Design the rear closure of an outrunner motor's rotating bell. It joins the magnet ring to the shaft. Heights are from its rear face.

- Shaft: hardened steel, 3.00 mm, starting level with the rear face; permanent joint.
- A shim on the rear bearing's inner ring bears against this part at 5.5 mm.
- Steel ring: bore 23 mm, outside 25.6 mm, rear end at 7 mm; bonded on.
- Six magnets inside the ring, each a 40° arc 1.1 mm thick, rear ends at 9 mm. They must be evenly spaced without a separate gauge.
- Fixed coils reach back to 6.5 mm, out to 8.9 mm radius at their corners; the fixed core starts at 9.1 mm and is 20 mm across.
- Cooling air from the coils must leave through this part.
- Loads: 0.1 N·m, proof 0.2 N·m; 9.5 N forward from the shaft; up to 62,000 rpm.
- Purple finish.
- 30,000 a year.

At 62,000 rpm the ring must run true to the shaft, so spigot and bore are turned in one chucking from 6061 bar, which also takes a purple anodised finish.

The bore is 2.97 mm, a 0.03 mm press over 5.5 mm of length. The aluminium yields a little, but even 100 MPa of remaining pressure with friction of 0.1 holds over 0.7 N·m.

The spigot is 22.97 mm, leaving a thin bond line in the ring. Its front edge is notched to leave six fingers, 1.5 mm high, between the magnets. Each notch has 0.04 mm of play, so the fingers space the magnets and the notch floors set their height.

Inside, a dish has its floor at 5.5 mm, 1 mm behind the coils. Three milled windows let the air out and leave three spokes 3.8 mm wide. Their corners have 1.3 mm radii, which suits the cutter and eases the stress at the spokes' ends.

The part in OpenSCAD (millimetres):

```openscad
// End cap.

$fn = 96;

SHAFT_D = 3;
MOTOR_D = 25.6;
CAP_NOSE_D = 9.6;
CAP_HUB_D = 8.8;
CAP_CONE_H = 6;
CAP_RIM_H = 1;
CAP_KNEE_D = 14;  // where the spokes flatten
CAP_KNEE_H = 3.3;
CAP_SPIGOT_H = 2;
CAP_SPIGOT_PLAY = 0.03;
CAP_SHAFT_FIT = 0.03;
LEAD_IN = 0.3;
CAP_FLOOR = 5.5;
CAP_FLOOR_D = 17;
CAP_BORE = 21;
FINGER_H = 1.5;  // fingers on the spigot space the magnets
NOTCH_PLAY = 0.04;
SPOKES = 3;
SPOKE_W = 3.8;
SPOKE_AT = -72;
WINDOW_D = 20.2;
WINDOW_R = 1.3;
FLUX_BORE = 23;  // its wall closes the flux between the magnets
MAGNETS = 6;
MAGNET_ARC = 40;
MAGNET_AT = 55;
FLUX_Z = CAP_CONE_H + CAP_RIM_H;
MAGNET_Z = FLUX_Z + CAP_SPIGOT_H;
CAP_H = MAGNET_Z + FINGER_H;
eps = 0.01;

function polar(r, angle) = r * [cos(angle), sin(angle)];

// On the wall of the magnet's notch that lies about +X, r from the axis.
function notch_wall(r) = polar(r, MAGNET_ARC / 2) + polar(NOTCH_PLAY / 2, MAGNET_ARC / 2 + 90);

module cap_windows() {
    translate([0, 0, -eps])
        rotate(SPOKE_AT)
            linear_extrude(MAGNET_Z + eps)
                offset(r = WINDOW_R)
                    offset(delta = -WINDOW_R)
                        difference() {
                            circle(d = WINDOW_D);
                            circle(d = CAP_HUB_D);
                            for (i = [0 : SPOKES - 1])
                                rotate(i * 360 / SPOKES)
                                    translate([WINDOW_D / 2, 0])
                                        square([WINDOW_D - SHAFT_D, SPOKE_W], center = true);
                        }
}

module cap_body() {
    hole = (SHAFT_D - CAP_SHAFT_FIT) / 2;
    spigot = (FLUX_BORE - CAP_SPIGOT_PLAY) / 2;
    rotate_extrude()
        polygon([
            [hole, 0],
            [CAP_NOSE_D / 2, 0],
            [CAP_KNEE_D / 2, CAP_KNEE_H],
            [MOTOR_D / 2, CAP_CONE_H],
            [MOTOR_D / 2, FLUX_Z],
            [spigot, FLUX_Z],
            [spigot, CAP_H - LEAD_IN],
            [spigot - LEAD_IN / 2, CAP_H],
            [CAP_BORE / 2, CAP_H],
            [CAP_BORE / 2, FLUX_Z],
            [CAP_FLOOR_D / 2, CAP_FLOOR],
            [hole, CAP_FLOOR],
        ]);
}

module notch() {
    a = notch_wall(CAP_FLOOR_D / 2);
    b = notch_wall(MOTOR_D / 2);
    translate([0, 0, MAGNET_Z])
        linear_extrude(FINGER_H + eps)
            polygon([[a.x, -a.y], [b.x, -b.y], [b.x, b.y], [a.x, a.y]]);
}

difference() {
    cap_body();
    cap_windows();
    for (i = [0 : MAGNETS - 1])
        rotate(MAGNET_AT + i * 360 / MAGNETS)
            notch();
}
```
